- Job: close the middle of a transport carrier's side, between a rail and the deck.
- Datum: the vehicle's middle, and height above the floor.
- The rail's top is at 340; the deck's underside at 694. End skins join flush at 1,450 to each side.
- Two stop buttons sit in round cups behind the skin, at ±865, height 605. A cup is 100 inside and 108 outside, and its rim meets the skin's back.
- A 76 mm voice sounder faces outward behind the skin, at the middle, height 605; it must be heard, and fingers kept out.
- No load but people leaning on it and light knocks.
- Yearly need: 40.

The panel carries nothing, so S235 sheet of 4 mm will do; it stands leaning and takes welds on its back without much distortion.

It is one flat piece, 2,900 × 354, cut by laser with all its openings in the same run.

The button openings are 100, the same as the cups' bore. The cup's 4 mm wall then butts against the sheet and is welded from behind, and no step shows outside.

For the sounder there are twelve slots of 44 × 8, in two columns and six rows 16 apart. Together they open about 41 cm², close to the 45 cm² of the sounder's face. Eight slots 12 high would open as much, but wouldn't keep fingers out: ISO 13857 counts on a reach of 100 mm through them, and the sounder stands 38 behind the sheet. A slot 8 high stops a finger within 20 mm.

Openings and upper edge are dressed before painting, since hands meet them.

The part in CadQuery (millimetres):

```python
"""Centre skin, drawn lying flat: x runs along the vehicle from its middle, y is the height above the floor."""

import cadquery as cq

DECK_Z = 700
SKIN_T = 4
DECK_T = 6
LEDGE_Z = DECK_Z - DECK_T
RAIL_LOW = 290
RAIL_H = 50
SKIN_SPLICE = 1450
SIDE_BUTTON_Y = 865
SIDE_BUTTON_Z = 605
CUP_D = 100
GRILLE_Z, GRILLE_SLOT, GRILLE_PITCH = 605, (44, 8), (62, 16)  # 8 high stops a finger short of the sounder


def both(value):
    return (-value, value)


skin = (
    cq.Workplane("XY")
    .moveTo(0, (RAIL_LOW + RAIL_H + LEDGE_Z) / 2)
    .rect(2 * SKIN_SPLICE, LEDGE_Z - RAIL_LOW - RAIL_H)
    .pushPoints([(y, SIDE_BUTTON_Z) for y in both(SIDE_BUTTON_Y)])
    .circle(CUP_D / 2)
    .extrude(SKIN_T)
)

grille = (
    cq.Workplane("XY", origin=(0, GRILLE_Z, 0))
    .rarray(*GRILLE_PITCH, 2, 6)
    .slot2D(*GRILLE_SLOT)
    .extrude(SKIN_T)
)

result = skin.cut(grille)
```
